Air pushes this piston down to open a small glue valve, and a spring lifts it to shut. The stroke must be exact, because it meters how the bead ends.

Heights are from the cylinder's floor:

- Cylinder: bore 20 mm, ceiling at 28 mm.
- Valve stem: 5.96 mm across, its top at 16 mm when shut, with an M3 thread in its end.
- Stroke: 0.6 mm, ended by this part on a loose shim, 11 mm across and 1 mm thick, that lies on the floor.
- Spring round the stem: inside 11.4 mm, outside 15 mm. It must be held at 14 mm long when shut, where it gives 80 N.
- Air at 6 bar above, open air below.
- Low friction over millions of strokes.
- 120 a year.

What this piece adds to the stroke is one length, from the stem's seat to the face that meets the shim. It is turned from 6061, which holds that length closely.

The head is 19.92 mm across and 8 mm high, with its underside at 14 mm, where the spring wants it. At 6 bar it gives 0.6 x π/4 x 20² = 188 N against the spring's 80 N.

Below it a 10 mm skirt runs down to 1.6 mm above the floor, which leaves 0.6 mm over the shim. The skirt also keeps the spring central, with 0.7 mm of room round it.

The stem enters a 6 mm bore up to its shoulder, and an M3 screw through a 3.4 mm hole draws it tight. A copper washer under its head, 1 mm thick, keeps the air from leaking down that hole. The screw's head stays clear of the ceiling.

The groove, 2 mm wide on a 17.35 mm root, squeezes a 1.5 mm O-ring by 12%. That seals while keeping the drag low.

CAD program (CadQuery, mm):

```python
"""Piston. Z = 0 is the underside of the glue body, 34 mm below the cylinder's floor."""

import cadquery as cq

GLUE_BODY_H = 30
STEM_D = 6
PISTON_D = 20
STROKE, SHIM_T = 0.6, 1  # the shim under the piston sets the stroke for a glue
SPRING_L = 14

CLEARANCE = {3: 3.4, 4: 4.5, 5: 5.5, 6: 6.6, 8: 9, 10: 11}
CYLINDER_FLOOR = GLUE_BODY_H + 4
PISTON_Z, PISTON_H = CYLINDER_FLOOR + SPRING_L, 8
STEM_TOP = PISTON_Z + PISTON_H - 6
PISTON_GROOVE = (PISTON_D - 2.65, PISTON_Z + 3, PISTON_Z + 5)
PISTON_BOTTOM = CYLINDER_FLOOR + SHIM_T + STROKE

root, z0, z1 = PISTON_GROOVE
groove = (
    cq.Workplane("XY", origin=(0, 0, z0))
    .circle(PISTON_D / 2)
    .circle(root / 2)
    .extrude(z1 - z0)
)

piston = (
    cq.Workplane("XY", origin=(0, 0, PISTON_Z))
    .circle((PISTON_D - 0.08) / 2)
    .extrude(PISTON_H)
    .faces("<Z").workplane()
    .circle(10 / 2)
    .extrude(PISTON_Z - PISTON_BOTTOM)
    .faces("<Z").workplane()
    .hole(STEM_D, STEM_TOP - PISTON_BOTTOM)
    .faces(">Z").workplane()
    .hole(CLEARANCE[3])
    .cut(groove)
)

result = piston
```
